- Upright on the roof of a light hood; an arm with a camera slides and swings on it.
- Heights are from the top of the flange that the post stands on.
- Foot: the flange is 5 thick on a 2 mm roof, both with a 12.3 hole. An M6 screw comes up from below and reaches 12 into the post.
- Arm sleeve: bore 22, length 68, its wall 1.5 thick at the thinnest. Its lower end travels from 40 to 112. A screw clamps it by pressing on the post from the front.
- The sleeve must never drop below 40. The catch can be reset higher, to carry the arm while it is swung.
- A cap, held by an M5 screw with 9 of thread, ends the travel at 180.
- Loads: 100 N down on the arm, 242 from the post's axis, or a 100 N sideways knock at 187.
- Twelve a year, indoors.

The sleeve's bore makes this a turned part, and the clamp screw that presses on it calls for steel; aluminium would dent and then bind. Free-cutting steel is strong enough: 100 N × 242 mm on a 21.9 mm bar gives 23 MPa.

The running diameter is 21.9 mm, 0.1 mm under the bore. The length is 180 mm to the cap. A 12 × 6 mm spigot centres the foot through the flange and 1 mm into the roof, and the shoulder round it takes the bending. The M6 thread runs 18 mm deep through the spigot into the full bar.

For the catch I drill four M4 holes in the back, 20 mm apart, the lowest at 36.5 mm. A 7 mm screw head there stops the sleeve at 40 mm. Each hole has a flat seat 0.8 mm deep, so the head sits square on the round bar and still stands out past the sleeve's wall. The post is tumbled and blackened, which adds almost nothing to the diameter.

The model, in CadQuery:

```python
"""Post."""

import math
import cadquery as cq

HEIGHT = 750
PITCH = {3: 0.5, 4: 0.7, 5: 0.8, 6: 1, 6.35: 1.27}
POST_D = 22
POST_TOP = 935
POST_PLAY = 0.1
POST_SPIGOT = (12, 6)
POST_THREADS = (12, 18)
FLANGE_THICK = 5
POST_LONG = POST_TOP - HEIGHT - FLANGE_THICK
POST_DROP, POST_STOP_PITCH, POST_STOP_HOLES, POST_STOP_HEAD, POST_STOP_SEAT, POST_STOP_THREAD = 62, 20, 4, 7, (8, 0.8), 10
SLEEVE_Z = 857

POST_STOPS = [(0, (POST_D - POST_PLAY) / 2 - POST_STOP_SEAT[1], SLEEVE_Z - POST_DROP - POST_STOP_HEAD / 2 - HEIGHT - FLANGE_THICK + k * POST_STOP_PITCH) for k in range(POST_STOP_HOLES)]


def turned(*profile):
    """A solid of revolution about Z from (radius, z) corners."""
    return cq.Workplane("XZ").polyline(profile).close().revolve(360, (0, 0), (0, 1))


def tap_sizes(d, deep):
    """Core diameter and drilled depth of a blind tapped hole."""
    return round(d - PITCH[d], 1), deep + 3 * PITCH[d]


def tapped(d, deep):
    """The cutter of a blind tapped hole, down from the origin."""
    core, drilled = tap_sizes(d, deep)
    tip = drilled + core / 2 / math.tan(math.radians(59))
    return turned((0, 0), (d / 2, 0), (d / 2, -deep), (core / 2, -deep), (core / 2, -drilled), (0, -tip))


r, long, (spigot, deep) = (POST_D - POST_PLAY) / 2, POST_LONG, POST_SPIGOT
piece = (
    turned((0, -deep), (spigot / 2 - 0.5, -deep), (spigot / 2, 0.5 - deep), (spigot / 2, 0), (r, 0), (r, long - 0.8), (r - 0.8, long), (0, long))
    .cut(tapped(5, POST_THREADS[0]).translate((0, 0, long)))
    .cut(tapped(6, POST_THREADS[1]).rotate((0, 0, 0), (1, 0, 0), 180).translate((0, 0, -deep)))
)

stop = (
    cq.Workplane("XY")
    .circle(POST_STOP_SEAT[0] / 2)
    .extrude(2 * POST_STOP_SEAT[1])
    .union(tapped(4, POST_STOP_THREAD))
    .rotate((0, 0, 0), (1, 0, 0), -90)
)
for point in POST_STOPS:
    piece = piece.cut(stop.translate(point))

result = piece
```
